- A coloured nose for a toy bulldog, set in a white ABS muzzle. Children will pick and pull at it, and it must not come out forward.
- Datum: x forward from the dog's waist, y from the middle, z up from the soles.
- The muzzle's window is a rounded triangle, point down: 18 mm wide at z = 105.2, its arched top at z = 106.9, and its point 1 mm wide at z = 95.5. It is about 0.1 mm larger all round than these figures and opens slightly forward.
- Behind the window the muzzle has a flat seat at x = 108.4, facing backward.
- The head's front lies at about x = 106.3 once the muzzle is on.
- The nose is fitted before the muzzle joins the head.
- 100,000 a year are needed.

The pull is forward and the muzzle is open at the back during assembly, so the nose goes in from behind and is made too big to pass the window.

A flange, 1.65 mm thick, lies against the seat. It reaches about 1 mm past the window along both sloping sides. Cement holds the nose in place, but the flange takes the pull.

The front is part of a sphere of 17.4 mm radius that crowns at x = 119.4, which gives fingers little to grip. The sides taper slightly forward, which gives the mould its draft and lets the nose slide in.

It is injection moulded in ABS, like the muzzle, so that solvent cement bonds the two, and parted at its back. A pocket from behind leaves 1.5 mm under the dome, because a solid nose over 12 mm deep would sink as it cools. The pocket follows the nose's outline, so the walls beside it are about 1.7 mm thick. A smaller, four-cornered pocket would leave them 2.5 to 3 mm thick, up to twice the front, and could still draw sink marks into the face. The back ends at x = 106.7, clear of the head.

The part in FreeCAD (millimetres):

```python
"""Nose. It goes into the muzzle from behind, and cannot pass it."""

import math
import FreeCAD as App
import Part
from FreeCAD import Vector

WALL = 1.5
CEMENT = 0.05  # bond line
DRAFT = math.tan(math.radians(1))
CORE_DRAFT = math.tan(math.radians(0.6))  # the nose's sides
NOSE = [[(-9, 105.2), (-5, 106.5), (0, 106.9), (5, 106.5), (9, 105.2)], (8.6, 104), (0.5, 95.5), (-0.5, 95.5), (-8.6, 104)]
NOSE_BACK_X, NOSE_CENTRE, NOSE_R = 106.7, (102, 0, 96), 17.4
NOSE_FLANGE = [(-10, 104.4), (10, 104.4), (10, 103.8), (1, 94.4), (-1, 94.4), (-10, 103.8)]  # between the head's front and the muzzle's seat
NOSE_SEAT_X = 108.4
NOSE_POCKET = [(-6.9, 104.4), (-3.5, 105.2), (0, 105.4), (3.5, 105.2), (6.9, 104.4), (0, 97.2)]  # a wall inside NOSE, whose own inset would cross itself


def runs_of(outline):
    return [item if isinstance(item, list) else [item] for item in outline]


def inset(outline, by):
    """The outline moved inward, corner by corner."""
    runs = runs_of(outline)
    flat = [(Vector(*p, 0), 0 < k < len(run) - 1) for run in runs for k, p in enumerate(run)]
    spots = [p for p, _ in flat]
    hand = math.copysign(1, sum(a.cross(b).z for a, b in zip(spots, spots[1:] + spots[:1])))
    moved = []
    for before, (p, smooth), after in zip(spots[-1:] + spots[:-1], flat, spots[1:] + spots[:1]):
        n1, n2 = (Vector(0, 0, hand).cross(d).normalize() for d in (p - before, after - p))
        q = p + ((n1 + n2).normalize() if smooth else (n1 + n2) * (1 / max(1 + n1.dot(n2), 0.3))) * by
        moved.append((q.x, q.y))
    feed = iter(moved)
    return [[next(feed) for _ in run] for run in runs]


def wire(outline, x, like):
    """An outline as a closed wire. Curves take their spacing from like, so that the tiers of a loft match."""
    runs, edges = [[Vector(x, *p) for p in run] for run in runs_of(outline)], []
    for run, pattern, following in zip(runs, runs_of(like), runs[1:] + runs[:1]):
        if len(run) > 1:
            steps = [math.dist(a, b) for a, b in zip(pattern, pattern[1:])]
            curve = Part.BSplineCurve()
            curve.interpolate(Points=run, Parameters=[float(sum(steps[:k])) for k in range(len(run))])
            edges.append(curve.toShape())
        edges.append(Part.LineSegment(run[-1], following[0]).toShape())
    return Part.Wire(edges)


def drafted(outline, start, end, by=0.0, draft=DRAFT):
    """An outline, inset by `by` at start, that narrows toward end; a negative draft widens it."""
    first = inset(outline, by)
    last = inset(outline, by + abs(end - start) * draft)
    return Part.makeLoft([wire(first, start, first), wire(last, end, first)], True, True)


def nose_dome(depth=0.0):
    dome = Part.makeSphere(NOSE_R - depth)
    # poles along Y, seam toward the back
    turn = App.Rotation(Vector(-1, 0, 0), Vector(0, 0, 1), Vector(0, 1, 0), "ZXY")
    dome.Placement = App.Placement(Vector(*NOSE_CENTRE), turn)
    return dome


nose = drafted(NOSE, NOSE_BACK_X, 122, -0.05, CORE_DRAFT).common(nose_dome())
nose = nose.fuse(drafted(NOSE_FLANGE, NOSE_BACK_X, NOSE_SEAT_X - CEMENT)).removeSplitter()
nose = nose.cut(drafted(NOSE_POCKET, NOSE_BACK_X - 1, 122).common(nose_dome(WALL)))

result = nose
Part.show(result)
```
